- Holds a depth camera behind the front window of a delivery robot.
- Datum: underside of the robot's main plate (z = 0) and the camera's back (y = 0, +y to the rear); x = 0 is the robot's middle.
- Main plate above: two M4 threads at x ±40, y 14, screwed from below.
- Camera: 90 x 25 x 25 mm, 75 g, looking forward. Its centre is at z −21, and its back has two M3 threads at that height, at x ±17.5.
- Side walls stand 186 mm apart.
- The camera must keep its aim over lift sills; reckon with 5 g.
- Dry, inside the covers. One per robot, 300 a year.

The camera hangs below a plate and is held by its back, so an angle with one bend is enough. I cut it from 2 mm aluminium sheet by laser and fold it with a 2 mm inside radius.

The upper leg runs 22 mm to the rear, away from the camera, which leaves its two 4.5 mm holes open to a key from below. The upright leg reaches down to z −31, 10 mm past the camera's centre, and has two 3.4 mm holes.

It is 100 mm wide, a little more than the camera, so the 80 mm spacing of the plate screws fits with 10 mm at each end. Strength isn't in question: 75 g at 5 g is 3.7 N, and on a 21 mm lever that makes about 1 MPa at the bend. The width serves the aim, by keeping the bracket stiff against twisting.

The model, in FreeCAD:

```python
"""Camera bracket."""

import math

import FreeCAD as App
import Part
from FreeCAD import Vector

SIDES = (-1, 1)
CLEAR = {3: 3.4, 4: 4.5, 5: 5.5, 6: 6.6, 8: 9}  # clearance holes, by thread
WINDOW_Z = 107
PLATE_Z = 128
CAMERA_Y = -308
CAMERA_HOLES = (-35, 35)
BRACKET_T = 2
BRACKET_LIP = 22
BRACKET_SCREWS = [(s * 40, CAMERA_Y + 14) for s in SIDES]

X = Vector(1, 0, 0)
Y = Vector(0, 1, 0)
Z = Vector(0, 0, 1)


def bent_section(x, t, lip, bottom):
    """The section of bent sheet, t thick; the bend has an inside radius of one thickness."""
    c = 2 * t  # the bend's centre is at y = c, z = -c

    def line(a, b):
        return Part.LineSegment(Vector(x, *a), Vector(x, *b)).toShape()

    def bend(r):
        m = r * math.sqrt(0.5)
        return Part.Arc(Vector(x, c, r - c), Vector(x, c - m, m - c), Vector(x, c - r, -c)).toShape()

    return Part.Face(Part.Wire([
        line((lip, 0), (c, 0)),
        bend(2 * t),
        line((0, -c), (0, bottom)),
        line((0, bottom), (t, bottom)),
        line((t, bottom), (t, -c)),
        bend(t),
        line((c, -t), (lip, -t)),
        line((lip, -t), (lip, 0)),
    ]))


# z = 0 lies under the main plate, y = 0 behind the camera
bracket = bent_section(-50, BRACKET_T, BRACKET_LIP, WINDOW_Z - PLATE_Z - 10).extrude(X * 100)

holes = [
    Part.makeCylinder(CLEAR[4] / 2, BRACKET_T + 2, Vector(x, y - CAMERA_Y, -BRACKET_T - 1), Z)
    for x, y in BRACKET_SCREWS
]
cross_holes = [
    Part.makeCylinder(CLEAR[3] / 2, BRACKET_T + 2, Vector(x / 2, -1, WINDOW_Z - PLATE_Z), Y)
    for x in CAMERA_HOLES
]

result = bracket.cut(holes + cross_holes)
Part.show(result)
```
